A sliding axle under an ironing board is held in place by a rod, which a tilting plate grips anywhere along its length. Please design the rod.

Take the axle's centre as datum. The axle is 10 mm thick and lies crosswise; it has play to rise or drop 0.4 mm. The rod runs level toward the heel, its centreline 8.5 mm above the datum, through two guide walls with 7.6 mm holes and through the plate's 7.17 mm hole and a spring's 8 mm bore between them. The walls' outer faces are 43 mm apart. The nearer one is 28 mm from the axle with the board at full height and 290 mm with it folded. The rod must never leave the guides.

At full height a fixed 8 mm cross axle lies 333 mm from the datum, at the same level. The pull is up to 590 N. The gripped surface must stay smooth, unpainted and free from rust. We need 150,000 yearly.

Folded, the far guide face is 333 mm from the axle. The rod is 342 mm long, so it still stands about 9 mm beyond that face. At full height the same end reaches over the fixed cross axle. The shank therefore leaves the top of the eye, and its underside, when level, lies 1 mm above that axle. Play lets it sag further: with the sliding axle 0.4 mm up and the rod 0.3 mm down in the far guide, 71 mm away, it drops 0.7 × 333 / 71 − 0.4 = 2.9 mm there, and so can rest and slide on the cross axle. The tip still passes over, for its chamfer puts its lower edge 3.5 mm above the axle's top when level.

It is 7 mm S355 wire, which slips through the 7.17 mm hole when the plate is square. The pull acts 8.5 mm off the shank's centreline, so the shank bends beside the eye: 590 × 8.5 / 33.7 mm³ = 149 MPa, plus 15 MPa of tension.

A wire former bends the eye through 255°, with a short straight tail. The eye is left slightly wide and is closed on the axle at assembly, so no weld or pin is needed. Zinc plating keeps rust off without a thick coat. A 2.5 mm chamfer on the free end leads it through plate, spring and guides, and over the cross axle.

The part in CadQuery (millimetres):

```python
"""Lock rod. The shank leaves the top of the eye, and its point leads it over the fixed cross axle."""

import math

import cadquery as cq

ROD_D = 7
ROD_L = 342
ROD_POINT = 2.5
EYE_R = 8.5
EYE_WRAP = 255
EYE_TAIL = 3
eye_r = EYE_R

wrap = math.radians(EYE_WRAP * EYE_R / eye_r)
eye_z = EYE_R - eye_r

shank_and_eye = (
    cq.Workplane("YZ")
    .moveTo(ROD_L, EYE_R)
    .lineTo(0, EYE_R)
    .threePointArc(
        (-eye_r * math.sin(wrap / 2), eye_z + eye_r * math.cos(wrap / 2)),
        (-eye_r * math.sin(wrap), eye_z + eye_r * math.cos(wrap)),
    )
    .line(-EYE_TAIL * math.cos(wrap), -EYE_TAIL * math.sin(wrap))
)

rod = (
    cq.Workplane("XZ", origin=(0, ROD_L, EYE_R))
    .circle(ROD_D / 2)
    .sweep(shank_and_eye)
    .faces("%PLANE")
    .edges()
    .chamfer(ROD_POINT)
)

result = rod
```
